The trunk of our humanoid is two upright side plates, open at the back. This part ties them together there and carries two computers. Datum: midway between the hip roll axes, x to the left, y back, z up.

- The side plates' rear edges lie at y = 66, x = ±102 to ±116, straight up to z = 399, with M4 threads at x = ±109, z = 105, 240 and 375.
- Computers of 1.1 and 1.4 kg stand behind, on a 3 mm cradle. M4 screws reach them from the front, on 75 mm squares centred at z = 175 and 305.
- The battery's back is at y = 60, up to z = 287.
- Four cables pass over the battery and on through this part, within x = ±60 to ±85, z = 300 to 335.
- Two more leave the battery's back and run straight through this part, at x = -76, z = 241 and 260.
- The back cover's M3 screws arrive from behind at x = ±96, z = 135 and 345, and need threads here.

Loads are 150 N sideways at the shoulders and 3 g on the computers. Dry; 100 a year.

Everything mates on two parallel faces, so a flat sheet does the whole job. It is cut from 4.76 mm 5052-H32, 232 × 290 mm, with its outer edges flush with the side plates.

A full-width panel on six screws stops the frame from leaning over sideways. Loose cross bars would leave that to the corner joints.

The thickness is set by the cover's screws: 4.76 mm gives M3 more than nine turns of thread, so nothing has to be pressed in or welded on. The M4 heads of the computer screws stand 4 mm proud in front, within the 6 mm to the battery.

Six windows take out about 0.2 kg. The two in the middle are 52 mm wide and leave 11.5 mm from their edge to the centres of the computer screws. The upper two at the sides, x = ±58 to ±88 and z = 296 to 370, also let the four cables from over the battery through, and the lower right one, x = -58 to -88 and z = 228 to 272, the two from its back. All windows and outer corners have 8 mm radii.

The model, in OpenSCAD:

```openscad
// Back plate, drawn flat: x runs to the right, y is the brief's z, and z runs back from the front face, which lies at the brief's y = 66.

$fn = 96;
eps = 0.1;

M4_CLEAR = 4.5;

BACK_SCREWS = [for (x = [-96, 96], z = [135, 345]) [x, z]];
FRAME_X = 116; // outer face of the torso's side plates
FRAME_THICK = 14;
TRAY = 4.76;
PLATE_SCREWS = [for (s = [-1, 1], z = [105, 240, 375]) [s * (FRAME_X - FRAME_THICK / 2), z]];
COMPUTERS = [175, 305]; // heights of the motion computer and the vision computer
COMPUTER_SCREWS = [for (at = COMPUTERS, x = [-37.5, 37.5], z = [-37.5, 37.5]) [x, at + z]]; // VESA 75

module box(u0, u1, v0, v1, r) {
    offset(r = r)
        translate([u0 + r, v0 + r])
            square([u1 - u0 - 2 * r, v1 - v0 - 2 * r]);
}

module pocket() {
    translate([0, 0, -eps])
        linear_extrude(TRAY + 2 * eps)
            children();
}

module holes(diameter, places) {
    for (p = places)
        translate([p[0], p[1], -eps])
            cylinder(d = diameter, h = TRAY + 2 * eps);
}

difference() {
    linear_extrude(TRAY)
        box(-FRAME_X, FRAME_X, 95, 385, 8);

    holes(M4_CLEAR, concat(PLATE_SCREWS, COMPUTER_SCREWS));
    holes(3, BACK_SCREWS);

    pocket() {
        for (z = COMPUTERS)
            box(-26, 26, z - 45, z + 45, 8);
        for (m = [0, 1], span = [[296, 370], [228, 272]])
            mirror([m, 0])
                box(58, 88, span[0], span[1], 8);
    }
}
```
